Behind the work surface of an acid wet bench, air is drawn through openings in the rear wall into an exhaust plenum. This part covers one of the two lower openings. It should take air evenly along its length and keep wipes and gloves out of the duct.

The opening is 590 mm wide and 104 mm high with 12 mm corner radii, cut through a 12 mm polypropylene wall. Taking the opening's centre and the wall's front face as datum, the grille's front lies 3 mm back, inside the opening, and it is fixed round its rim.

When the slots round the work surface are shut off, about 700 m³/h passes each lower opening. The building gives 300 Pa of suction for the whole bench. The air carries HF and HCl vapour at room temperature.

Two go into each bench, which makes 40 a year.

Air resistance against strength is the choice here. Holes of 8 mm on a 12.7 mm pitch, staggered at 60 degrees, leave 4.7 mm of plastic between neighbours. The 397 holes open 0.020 m².

At 700 m³/h the air passes them at 0.194 / 0.020 = 9.7 m/s. With a flow coefficient of 0.6 that costs about 0.6 x (9.7 / 0.6)² = 160 Pa, which the 300 Pa of suction can supply. The loss is also what spreads the draw along the opening.

The sheet is 3 mm polypropylene. Full suction on it is only 300 Pa x 0.061 m² = 18 N, held all round. Polypropylene resists the vapour and welds to the wall. A laser cuts outline and holes in one run, where a drill would need 397 strokes.

The outline is 0.1 mm smaller than the opening on every side, with the same 12 mm corners, so it drops in. The opening has no ledge: with the wall laid on its back, 6 mm of packing under the grille holds it 3 mm below the front face for its weld. Holes that would come too near the edge are left out, which keeps a solid rim of at least 3.4 mm.

The model, in CadQuery:

```python
"""Low grille. The origin is the middle of its back, 6 mm behind the wall's front face; z points to the front."""

import math
import cadquery as cq


def row(middle, pitch, count):
    return [middle + pitch * (k - (count - 1) / 2) for k in range(count)]


GRILLE_T = 3
LOW_GRILLE = (590, 104)
LOW_GRILLE_R = 12
PERFORATION, PERFORATION_PITCH = 8, 12.7

w, h = LOW_GRILLE
r = LOW_GRILLE_R

columns = row(0, PERFORATION_PITCH * math.sin(math.pi / 3), 53)
places = [(u, v) for k, u in enumerate(columns) for v in row(0, PERFORATION_PITCH, 9 + k % 2)
          if math.hypot(max(abs(u) - (w / 2 - r), 0), max(abs(v) - (h / 2 - r), 0)) < r - PERFORATION / 2 - 2]

result = (
    cq.Workplane("XY")
    .rect(w - 0.2, h - 0.2)
    .extrude(GRILLE_T)
    .edges("|Z")
    .fillet(r)
    .faces(">Z")
    .workplane(origin=(0, 0, 0))
    .pushPoints(places)
    .hole(PERFORATION)
)
```
